The steel vane of an air drive swings 180° in a round chamber, and air must not pass it. This part seals it.

Take the chamber's middle as datum. The bore is 34 mm, the end walls stand at ±16 mm, and the corners have a 2.5 mm radius. A fine joint runs round the bore at −5.8 mm.

The vane is 4 mm thick, reaches 15 mm from the axis and ends at ±14 mm. It has a 3 mm hole through it, 11 mm from the axis. Its hub is 12 mm in diameter with 6.2 mm root radii; beyond ±14 mm the shaft is 9 mm. A fixed seal wipes the hub over the chamber's full length, so its surface has to continue up to the end walls.

Pressure comes from either side in turn: 1.0 MPa in service, 1.5 MPa at proof. The vane must start at 0.15 MPa. The air is filtered and the chamber greased. Yearly need: 1,500.

Sealing from both sides with little drag calls for a thin lip on a firm base. I mould nitrile straight onto the vane. Bonded and keyed through the 3 mm hole, it can't be blown off and leaves no leak path behind it.

The base is a pad 8 mm thick, 2 mm on each face of the steel. Its edges stay about 0.3 mm clear of the bore. Only the lip touches it. It is 1.7 mm wide with 0.8 mm crest radii, and is 0.25 mm oversize at bore, end walls and corners. A round crest presses on a narrow band and rides over the grease. Its round corners also lead it into the bore at assembly.

At each end of the hub the lip runs into a rubber collar, which closes the way round the shaft. The collar tapers from 12 to 11.7 mm, because it swells when squeezed against the wall and must stay level with the hub.

A sunk panel on each face thins the rubber where nothing seals.

The model, in build123d:

```python
"""Vane seal. Rubber moulded on the vane: a frame round a sunk panel, with a lip that wipes the bore and both end walls.

The lip ends in a collar on each end of the hub, so that no air goes round the shaft from one side to the other."""

import math
from build123d import *

LEAD_IN = 0.5
ROOT_R = 0.5
SHAFT_D = 8
SHAFT_BEARING_W = 6
CLIP_GROOVE_D = 6
CLIP_GROOVE_W = 0.75
CHAMBER_D = 34
CHAMBER_L = 32
CHAMBER_CORNER = 2.5
GLAND_W = 2
WEB_T = 0.8
RAMP_ANGLE = 20
BACKUP_T = 1
BACKUP_NOSE = 0.7
SEAT_DEPTH = WEB_T + GLAND_W + BACKUP_NOSE  # from an end wall to the floor of its bearing seat
END_WALL = SEAT_DEPTH + BACKUP_T + SHAFT_BEARING_W
JOURNAL_D = SHAFT_D - 0.01  # 8 g6
HUB_D, LAND_D, CENTRE_DEPTH = 12, 9, 2.5
END_PLAY = 0.2  # at the clip, 0.05 to 0.35
SHAFT_FRONT, SHAFT_REAR = 34, 37  # from the middle of the chamber
SHAFT_FLAT_X, FRONT_FLAT_L = -3, 7.3
VANE_R, VANE_L, VANE_T, VANE_ROOT_R, KEY_HOLE_D, KEY_HOLE_X = 15, 28, 4, 6.2, 3, 11
PAD_X, PAD_L, PAD_T, PAD_CORNER, SEAL_LIP_W = 16.2, 31, 8, 2, 1.7
VANE_SQUEEZE = 0.25
CREST_R = 0.8  # the lips that slide are round, so that they press on a narrow band and ride over the grease
COLLAR_TIP_D = 11.7  # the rubber collars taper, and swell to the hub's size when squeezed
PANEL_W, PANEL_L, PANEL_T, PANEL_CORNER, DIMPLE_D = 5, 22, 5.8, 1, 2.4
MAGNET_HUB_H = 8
GLAND_END = CHAMBER_L / 2 + WEB_T + GLAND_W
LAND_END = GLAND_END + END_PLAY
RAMP_END = LAND_END + (LAND_D - JOURNAL_D) / 2 / math.tan(math.radians(RAMP_ANGLE))
CLIP_Z = CHAMBER_L / 2 + END_WALL + END_PLAY


def polar(diameter, angles):
    return [(diameter / 2 * math.cos(math.radians(a)), diameter / 2 * math.sin(math.radians(a))) for a in angles]


ROUND = "round"
SHAFT_SECTION = {
    "front centre": (0, CENTRE_DEPTH - SHAFT_FRONT),
    "front centre mouth": (CENTRE_DEPTH * math.tan(math.radians(30)), -SHAFT_FRONT),
    "front end": (JOURNAL_D / 2, -SHAFT_FRONT, LEAD_IN),
    "front journal": (JOURNAL_D / 2, -RAMP_END),
    "front ramp": (LAND_D / 2, -LAND_END),
    "front land": (LAND_D / 2, -VANE_L / 2),
    "front tip": (VANE_R, -VANE_L / 2),
    "rear tip": (VANE_R, VANE_L / 2),
    "rear land": (LAND_D / 2, VANE_L / 2),
    "rear ramp": (LAND_D / 2, LAND_END),
    "rear journal": (JOURNAL_D / 2, RAMP_END),
    "rear end": (JOURNAL_D / 2, SHAFT_REAR, LEAD_IN),
    "rear centre mouth": (CENTRE_DEPTH * math.tan(math.radians(30)), SHAFT_REAR),
    "rear centre": (0, SHAFT_REAR - CENTRE_DEPTH),
}


def chamfered(section):
    """Each corner's name with its point, or with the two ends of its chamfer or round."""
    spots = list(section.values())
    points = {}
    for k, (name, (r, z, *size)) in enumerate(section.items()):
        points[name] = [(r, z)]
        if size:
            ways = [Vector(n[0] - r, n[1] - z).normalized() * size[0] for n in (spots[k - 1], spots[(k + 1) % len(spots)])]
            points[name] = [(r + way.X, z + way.Y) for way in ways]
    return points


def outline(section):
    ends = chamfered(section)
    return [point for name, corner in section.items() for point in ([corner[:3]] if ROUND in corner else ends[name])]


class Revolved(BasePartObject):
    """A half section of (radius, z) points, turned about z. A third number rounds that corner."""

    def __init__(self, points, mode=Mode.ADD):
        face = Face(Wire.make_polygon([(r, 0, z) for r, z, *_ in points]))
        for r, z, radius in (point for point in points if len(point) == 3):
            face = face.fillet_2d(radius, [face.vertices().sort_by_distance((r, 0, z))[0]])
        super().__init__(Solid.revolve(face, 360, Axis.Z), mode=mode)


class PlainHole(Revolved):
    """A flat-bottomed hole that runs down from its place."""

    def __init__(self, diameter, depth):
        super().__init__([(0, 0), (diameter / 2, 0), (diameter / 2, -depth), (0, -depth)], Mode.SUBTRACT)


def side(angle, distance):
    """An upright face that looks outward at that angle; its y is the piece's z."""
    (x, y), = polar(2, [angle])
    return Plane((x * distance, y * distance, 0), x_dir=(-y, x, 0), z_dir=(x, y, 0))


def vane_section():
    with BuildSketch(mode=Mode.PRIVATE) as section:
        Circle(HUB_D / 2)
        Rectangle(2 * VANE_R, VANE_T, align=(Align.MIN, Align.CENTER))
        fillet(section.vertices().filter_by_position(Axis.X, 0, HUB_D / 2 - 0.1), VANE_ROOT_R)
    return section.sketch


def make_vane_shaft():
    with BuildPart() as shaft:
        Revolved(outline(SHAFT_SECTION))
        with BuildSketch():
            Circle(VANE_R + 1)
            add(vane_section(), mode=Mode.SUBTRACT)
        extrude(amount=VANE_L / 2, both=True, mode=Mode.SUBTRACT)
        with BuildSketch(Plane.XY.offset(CLIP_Z)):
            Circle(SHAFT_D)
            Circle(CLIP_GROOVE_D / 2, mode=Mode.SUBTRACT)
        extrude(amount=CLIP_GROOVE_W, mode=Mode.SUBTRACT)
        with Locations(side(90, PAD_T / 2)), Locations((-KEY_HOLE_X, 0)):  # keys the rubber
            PlainHole(KEY_HOLE_D, PAD_T)
        with Locations((SHAFT_FLAT_X, 0, FRONT_FLAT_L - SHAFT_FRONT)):
            Box(SHAFT_D, SHAFT_D, SHAFT_FRONT, align=(Align.MAX, Align.CENTER, Align.MAX), mode=Mode.SUBTRACT)
        with Locations((SHAFT_FLAT_X, 0, SHAFT_REAR - MAGNET_HUB_H)):
            Box(SHAFT_D, SHAFT_D, SHAFT_REAR, align=(Align.MAX, Align.CENTER, Align.MIN), mode=Mode.SUBTRACT)
    return shaft.part


def vane_lip():
    """A bead with a round crest that follows the chamber, larger by the squeeze."""
    with BuildPart() as lip:
        with BuildSketch(Plane.XZ) as plan:
            Rectangle(CHAMBER_D / 2 + VANE_SQUEEZE, CHAMBER_L + 2 * VANE_SQUEEZE, align=(Align.MIN, Align.CENTER))
            fillet(plan.vertices().group_by(Axis.X)[-1], CHAMBER_CORNER + VANE_SQUEEZE)
        extrude(amount=SEAL_LIP_W / 2, both=True)
        fillet([edge for flank in lip.faces().filter_by(Axis.Y) for edge in flank.edges().sort_by(Axis.X)[1:]], CREST_R)
    return lip.part


from_axis, tip = (Align.MIN, Align.CENTER, Align.CENTER), CHAMBER_L / 2 + VANE_SQUEEZE
with BuildPart() as seal:
    Box(PAD_X, PAD_T, PAD_L, align=from_axis)
    fillet(seal.edges().filter_by(Axis.Y).group_by(Axis.X)[-1], PAD_CORNER)
    add(vane_lip())
    with BuildSketch(Plane.XZ.offset(PANEL_T / 2), Plane.XZ.offset(-PAD_T / 2)):
        with Locations((KEY_HOLE_X, 0)):
            RectangleRounded(PANEL_W, PANEL_L, PANEL_CORNER)
    extrude(amount=(PAD_T - PANEL_T) / 2, mode=Mode.SUBTRACT)
    with Locations(*[Pos(KEY_HOLE_X, 0) * side(angle, PANEL_T / 2).location for angle in (90, -90)]):
        PlainHole(DIMPLE_D, ROOT_R)
    Revolved([(0, -tip), (COLLAR_TIP_D / 2, -tip), (HUB_D / 2, -VANE_L / 2), (HUB_D / 2, VANE_L / 2), (COLLAR_TIP_D / 2, tip), (0, tip)])
    add(make_vane_shaft(), mode=Mode.SUBTRACT)

result = seal.part
```
